A robot's elbow crank has two cast arms, one each side of the upper arm, and only one of them is driven. This part makes the other follow. The arms' inner faces stand 84 mm either side of the middle and each arm is 32 mm thick; the driven one has a 32 mm bore right through, the other a 24 mm bore 19 mm long, with a 32 mm recess outside it for a washer. Both bores lie 113.6 mm from the shoulder axis. At the drive's peak the following arm needs 440 N m, so 3.9 kN pass across. Two proximity switches with 4 mm range also read this part, from faces 91.6 mm off the same axis. Number needed: 300 a year.

The bar works as a beam 168 mm long between the arms. If the far end gives no support in bending, the near end takes 3.9 kN × 178 mm = 690 N m, measured to the middle of the far bore. In the 32 mm bore that means about 215 MPa, which C45 bears at peak. So the end in the driven arm is the full 32 mm and pressed in, with 0.06 mm of interference, up to a shoulder.

Between the arms the bar is 40 mm thick. That gives both shoulders a proper face and brings its surface to about 2 mm from the switches.

The far end is a fitted journal of 23.98 mm, so the second arm can be slid on and taken off. It ends 0.5 mm short of the recess's floor, and an M10 thread in it lets a screw and washer pull the arm against the shoulder. Turned from bar and blackened.

The model, in OpenSCAD:

```openscad
// Tie bar.

$fn = 96;

eps = 0.01;

PLAY = 0.04;  // half of it comes off the fitted journal's diameter
CRANK_IN = 84;
CRANK_OUT = 116;
TIE_D = 40;
TIE_JOURNALS = [32, 24];  // pressed, fitted
TIE_PRESS = 0.06;
TIE_SINK = 13;
TIE_END = CRANK_OUT - TIE_SINK - 0.5;
TIE_CHAMFER = 1;
fitted = (TIE_JOURNALS[1] - PLAY / 2) / 2;
pressed = (TIE_JOURNALS[0] + TIE_PRESS) / 2;

TIE_BAR = [
    [0, -TIE_END],
    [fitted - TIE_CHAMFER, -TIE_END],
    [fitted, -TIE_END + TIE_CHAMFER],
    [fitted, -CRANK_IN],
    [TIE_D / 2 - TIE_CHAMFER, -CRANK_IN],
    [TIE_D / 2, -CRANK_IN + TIE_CHAMFER],
    [TIE_D / 2, CRANK_IN - TIE_CHAMFER],
    [TIE_D / 2 - TIE_CHAMFER, CRANK_IN],
    [pressed, CRANK_IN],
    [pressed, CRANK_OUT - 3],
    [pressed - 0.6, CRANK_OUT - 0.5],
    [0, CRANK_OUT - 0.5]
];

// tie screw
TAP_D = 10;
TAP_DEPTH = 25;
TAP_LEAD = 1.5;
TAP_CORE = TAP_D - TAP_LEAD;  // The tap drill.
TAP_DRILLED = TAP_DEPTH + 2.5 * TAP_LEAD;  // How deep the tap drill goes.

// A tapped hole that starts at z = 0 and runs up.
module tap() {
    translate([0, 0, -1])
        cylinder(d = TAP_D, h = TAP_DEPTH + 1);
    translate([0, 0, -eps])
        cylinder(d = TAP_CORE, h = TAP_DRILLED + eps);
}

difference() {
    rotate_extrude()
        polygon(TIE_BAR);
    translate([0, 0, -TIE_END])
        tap();
}
```
